Design the rear cover of a 17.2 bar air cylinder. It passes the air and throttles what is trapped at the end of the stroke. Heights are from the tube's seat, plus toward the piston.

- Tube: 152.4 mm bore, 158.75 outside, end at 0; sealed by a 2 mm cord ring
- Piston: 151.7 across, stops at +5.5; its 50.8 cushion plug then reaches -28
- Floating cushion seal: 66.4 over its lugs, 5 high, heel at -4.6, lifting 1.6
- Flat mounting plate at -38.1
- Four 12.7 rods on a 124 square, clamping with up to 137 kN
- Port: 3/4-14 NPTF at -20.6, central in a side face 82.55 from the axis
- Needle: side face to the port's left, same height; M10 x 1, head 11.9, cone closing a 5 mm hole 39 deep
- Outline: 165.1 square
- Light weight matters; 300 a year

Many features meet in one block, and weight counts, so I mill it from 6061-T6 plate in three set-ups and anodise it. At 300 a year a mould wouldn't save the machining of bores and threads. The tapered port thread is cut with a thread mill, in the same set-up as the port's bore.

A 152.25 mm spigot centres the tube and carries the cord ring in a groove that squeezes it by a fifth. The spigot's end is the piston's stop. A recess there, 127 mm wide and 1.5 deep, lets air reach a piston that is home.

The central pocket is 54 mm wide, 1.6 mm clear round the plug. It ends at -30.5, 2.5 mm beyond the plug, and leaves a 7.6 mm floor backed by the mounting plate. An 18 mm passage joins it to the port.

The cushion seal floats in a groove 67 mm wide and 6.6 high, which gives its 1.6 mm of lift. Trapped air goes from the recess down a 4 mm hole, past the needle and into the pocket.

The model, in build123d:

```python
"""Cap."""

from math import atan, cos, degrees, radians, tan
from build123d import *

INCH = 25.4
BORE = 6 * INCH
EDGE = 0.4
CORNER_R = 0.8
CHAMFER = 0.5
SEAL_LEAD = 1.5
DRILL_POINT = 140
CORD_GAP = 1.6
CORD_ROOM = 2.7
SQUARE = 6.5 * INCH
TIE_SQUARE = 4.88 * INCH
TIE_HOLE = 13.5
CAP_T = 1.5 * INCH
SPIGOT_D, SPIGOT_H = BORE - 0.15, 5.5  # pilots the tube
SPIGOT_GROOVE_D = BORE - 2 * CORD_GAP
RELIEF_D, RELIEF_DEPTH = 127, 1.5  # lets air reach a piston that is home
CHAMBER_D, POCKET_DEPTH = 54, 36
CHECK_H = 5
CHECK_LIFT = 1.6
CUSHION_GROOVE_D, CUSHION_GROOVE_AT, CUSHION_GROOVE_W, CUSHION_MOUTH_D = 67, 3.5, CHECK_H + CHECK_LIFT, 58
PORT_AT = 13 / 16 * INCH  # from the tube's seat
PORT_D, PORT_MINOR_D, PORT_ROOT_W = 26.43, 23.72, 0.15  # at the face, where they give the gauge's pitch diameter of 25.12
PORT_PITCH, PORT_TAPER, PORT_FLANKS = INCH / 14, 1 / 16, 60
PORT_TURNS, PORT_BORE_L = 9, 20  # a fitting is hand-tight after 4.7 turns and wrench-tight after 7.7
PORT_DRILL, PORT_DRILL_L = 22, 21
PORT_MOUTH_D, PORT_THREAD_L = PORT_D + 2 * CHAMFER, PORT_TURNS * PORT_PITCH
PASSAGE_D = 18
VALVE_BORE, VALVE_BORE_L = 12, 15.5
NEEDLE_D = 10
VALVE_THREAD_L = 32.5
VALVE_DRILL, VALVE_SEAT_AT, VALVE_SEAT_D = 9, 39, 5
BLEED_D, BLEED_AT = 4, 36
CLIP_GROOVE_D, CLIP_GROOVE_AT, CLIP_GROOVE_W = 12.5, 1.5, 1.1  # DIN 472, 12 x 1
TIE_SPOTS = [(x * TIE_SQUARE / 2, y * TIE_SQUARE / 2) for x in (-1, 1) for y in (-1, 1)]
UP = (Align.CENTER, Align.CENTER, Align.MIN)
DOWN = (Align.CENTER, Align.CENTER, Align.MAX)


def half_section(*corners):
    """The half section of a round piece, from its corners as (diameter, height)."""
    with BuildSketch(Plane.XZ) as section:
        Polygon(*[(d / 2, z) for d, z in corners], align=None)
    return section.sketch


def ring_section(inner_d, outer_d, z, width):
    """The half section of a plain ring or groove that rises from z."""
    return half_section((inner_d, z), (outer_d, z), (outer_d, z + width), (inner_d, z + width))


def rim(builder, d, *heights):
    """The round edges of one diameter at the given heights."""
    rounds = builder.edges().filter_by(GeomType.CIRCLE)
    return [e for e in rounds if abs(2 * e.radius - d) < 1e-3 and any(abs(e.arc_center.Z - z) < 1e-3 for z in heights)]


def point_length(d):
    return d / 2 / tan(radians(DRILL_POINT / 2))


def plate(length, thickness):
    """A plate of the stack with broken edges, its top at z = 0."""
    with BuildPart() as blank:
        with BuildSketch():
            RectangleRounded(length, SQUARE, CORNER_R)
        extrude(amount=-thickness)
        chamfer(blank.faces().filter_by(Axis.Z).edges(), EDGE)
    return blank.part


def port_groove():
    """The groove of the pipe thread, from its deep end up to the face at z = 0."""
    foot, root_d, lean = -PORT_THREAD_L, PORT_D - PORT_TAPER * PORT_THREAD_L, atan(PORT_TAPER / 2)
    height = (PORT_D - PORT_MINOR_D) / 2 + 0.05
    open_w = PORT_ROOT_W + 2 * height * tan(radians(PORT_FLANKS / 2))
    with BuildPart() as groove:
        with BuildLine():
            Helix(PORT_PITCH / cos(lean), PORT_THREAD_L, root_d / 2, center=(0, 0, foot), cone_angle=degrees(lean))
        sweep(half_section((root_d, foot - PORT_ROOT_W / 2), (root_d, foot + PORT_ROOT_W / 2),
                           (root_d - 2 * height, foot + open_w / 2), (root_d - 2 * height, foot - open_w / 2)), is_frenet=True)
    return groove.part


thickness = CAP_T
chamber_depth = POCKET_DEPTH
valve_side = -1

groove = port_groove()
with BuildPart() as block:
    add(plate(SQUARE, thickness))
    with Locations(*TIE_SPOTS):
        CounterSinkHole(TIE_HOLE / 2, TIE_HOLE / 2 + EDGE, counter_sink_angle=90)
    # Spigot and its O-ring groove
    Cylinder(SPIGOT_D / 2, SPIGOT_H, align=UP)
    chamfer(rim(block, SPIGOT_D, SPIGOT_H), EDGE)
    revolve(ring_section(SPIGOT_GROOVE_D, SPIGOT_D, SEAL_LEAD, CORD_ROOM), Axis.Z, mode=Mode.SUBTRACT)
    # Relief, cushion chamber and its seal groove
    with Locations((0, 0, SPIGOT_H)):
        CounterBoreHole(CHAMBER_D / 2, RELIEF_D / 2, RELIEF_DEPTH, chamber_depth)
        Hole(CUSHION_MOUTH_D / 2, CUSHION_GROOVE_AT)
    chamfer(rim(block, CUSHION_MOUTH_D, SPIGOT_H - RELIEF_DEPTH), EDGE)
    with Locations((0, 0, SPIGOT_H - CUSHION_GROOVE_AT)):
        Cylinder(CUSHION_GROOVE_D / 2, CUSHION_GROOVE_W, align=DOWN, mode=Mode.SUBTRACT)
    # Port and passage
    with Locations(Plane((0, -SQUARE / 2, -PORT_AT), x_dir=(0, 0, -1), z_dir=(0, -1, 0))):
        add(groove, mode=Mode.SUBTRACT)
        CounterSinkHole(PORT_DRILL / 2, PORT_MOUTH_D / 2, PORT_DRILL_L, 90)
        Cone((PORT_MINOR_D - PORT_TAPER * PORT_BORE_L) / 2, PORT_MINOR_D / 2, PORT_BORE_L, align=DOWN, mode=Mode.SUBTRACT)
        Hole(PASSAGE_D / 2, SQUARE / 2)
        with Locations((0, 0, -PORT_DRILL_L)):
            Cone(0, PORT_DRILL / 2, point_length(PORT_DRILL), align=DOWN, mode=Mode.SUBTRACT)
    # Cushion valve: trapped air goes down the bleed hole, past the needle and into the chamber
    with Locations(Plane((valve_side * SQUARE / 2, 0, -PORT_AT), z_dir=(valve_side, 0, 0))):
        CounterSinkHole(VALVE_BORE / 2, VALVE_BORE / 2 + EDGE, VALVE_BORE_L, 90)
        Hole(NEEDLE_D / 2, VALVE_THREAD_L)
        Hole(VALVE_DRILL / 2, VALVE_SEAT_AT)
        Hole(VALVE_SEAT_D / 2, SQUARE / 2)
        with Locations((0, 0, -CLIP_GROOVE_AT)):
            Cylinder(CLIP_GROOVE_D / 2, CLIP_GROOVE_W, align=DOWN, mode=Mode.SUBTRACT)
    with Locations((valve_side * (SQUARE / 2 - BLEED_AT), 0)):
        Hole(BLEED_D / 2, PORT_AT)

result = block.part
```
